- Leads a 6 mm cable up the middle of a steering gear, turns with the output, carries its encoder ring and drives a slip ring's rotor.
- Heights are from the floor of its seat in the planet carrier.
- Carrier seat: 11.50 mm bore, 6 mm deep, above a 10 mm hole.
- From 13.5 to 47 mm it stands inside a rotor with a 13 mm bore that turns nine times as fast and must not touch it.
- Encoder ring: 11.00 mm bore, 1.7 mm thick, its underside at 47.5 mm.
- A circuit board with a 13 mm hole lies at 50.5 to 52.1 mm.
- Slip ring rotor: 11 mm outside, with two opposite dogs 3.1 mm wide. Their tips are at 52.5 mm and their roots at 55 mm.
- Load: only the slip ring's drag. Up to 330 rpm, without end.
- 400 a year.

The rotor's 13 mm bore rules the outside and the cable the inside. A drawn tube of 12 × 1.5 mm leaves 0.5 mm all round to the rotor and a 9 mm passage for the 6 mm cable. Stainless 304 needs no coating that could flake onto the cable or spoil the seats.

Only the ends are turned. The foot is 11.53 mm, a 0.03 mm press in the carrier. The upper end is necked to 10.95 mm from 47.5 mm up, so the encoder ring slides on and is bonded against a 0.5 mm ledge.

The tube is 54.5 mm long. A slot 3.2 mm wide and 2.5 mm deep across its top takes both dogs with 2 mm of engagement, 0.5 mm clear at their tips and roots. The dogs can therefore drive the slip ring without pushing on its bearings. Both mouths are chamfered for the cable.

The model, in CadQuery:

```python
"""Cable tube. The floor of its seat is at Z = 10.5, so heights here are 10.5 mm more than in the brief."""

import cadquery as cq

PRESS = 0.03
SLIP = 0.05
LEAD = 0.3
RING_AT = 17
TUBE_D, TUBE_BORE, TUBE_SEAT, TUBE_NECK, TUBE_TOP, ENCODER_AT = 12, 9, 11.5, 11, 65, 58
DOG_SLOT, DOG_FLOOR = 3.2, 62.5

result = (
    cq.Workplane("XY", origin=(0, 0, 10.5))
    .circle((TUBE_SEAT + PRESS) / 2)
    .extrude(RING_AT - 10.5)
    .faces(">Z").workplane()
    .circle(TUBE_D / 2)
    .extrude(ENCODER_AT - RING_AT)
    .faces(">Z").workplane()
    .circle((TUBE_NECK - SLIP) / 2)
    .extrude(TUBE_TOP - ENCODER_AT)
    .faces(">Z").workplane()
    .hole(TUBE_BORE)
    .faces("<Z or >Z").edges()
    .chamfer(LEAD)
    .faces(">Z").workplane()
    .rect(2 * TUBE_D, DOG_SLOT)
    .cutBlind(DOG_FLOOR - TUBE_TOP)
)
```
